- One half of a clamp that hangs equipment on the tubes of a drone's landing gear: camera, radar, pump and spray lances.
- Datum: the tube's axis. The tube is 19.05 mm in diameter and can't be drilled.
- The other half has two 4.5 mm holes, 14 mm each side of the axis, for M4 × 30 screws that come from its side.
- The camera, one radar and the lances bear on this half, on a flat 16 mm from the axis. Each has one tapped M5 hole there, in line with the middle of the clamp. The pump and the other radar sit on the other half, under the heads of the M4 screws.
- Worst load: 150 N in any direction, 54 mm out from the axis, when a lance is knocked.
- Each aircraft takes eight, so 2,400 a year.
- Wet, with vibration.

One section serves every place, so I have it extruded in 6061 and saw it into 20 mm lengths. Groove, flat and outside come with the profile, and only the holes are machined.

The block is 38 mm wide, which leaves 3 mm of metal outside each tapped M4 hole and about 2.5 mm between the hole and the groove. Its edges stop 0.4 mm short of the tube's middle, so the screws grip the tube before the halves can meet.

The M5 screw has to come from inside, since the equipment covers the flat. Its head sits in a 10 mm counterbore in the groove's floor, on a 3.2 mm web. A button head is 2.75 mm high, so it stays about 0.5 mm clear of the tube. A load of 150 N along the tube, 54 mm out, acts 38 mm above the flat, and rocks the joint with 5.7 N m. The lance's foot is flat over only about 8 mm that way, so over half of it, 4 mm, that pulls about 1.4 kN on the M5 screw, which it can hold.

CAD program (FreeCAD, mm):

```python
"""Bar saddle. The tapped half of a bar clamp. A screw sunk in its groove holds what it carries."""

import FreeCAD as App
import Part
from FreeCAD import Vector

CLEAR = {3: 3.4, 4: 4.5, 5: 5.5, 6: 6.6}
LEG_D = 19.05
BAR_W, BAR_H, BAR_L, BAR_SCREW, BAR_WEB, BAR_SINK, CLAMP_GAP = 38, 16, 20, 14, 3.2, 10, 0.4
SIDES = (-1, 1)


def bar_clamp():
    bar = Part.makeBox(BAR_L, BAR_W, BAR_H - CLAMP_GAP, Vector(-BAR_L / 2, -BAR_W / 2, CLAMP_GAP))
    bar = bar.makeFillet(0.8, [e for e in bar.Edges if e.BoundBox.XLength > BAR_L / 2])
    leg = Part.makeCylinder(LEG_D / 2, BAR_L + 2, Vector(BAR_L / 2 + 1, 0, 0), Vector(-1, 0, 0))
    return bar.cut(leg)


saddle = bar_clamp()
for side in SIDES:
    saddle = saddle.cut(Part.makeCylinder(4 / 2, BAR_H + 1, Vector(0, side * BAR_SCREW, 0)))  # M4
saddle = saddle.cut(Part.makeCylinder(CLEAR[5] / 2, BAR_H + 1))
saddle = saddle.cut(Part.makeCylinder(BAR_SINK / 2, BAR_H - BAR_WEB))

result = saddle.removeSplitter()
Part.show(result)
```
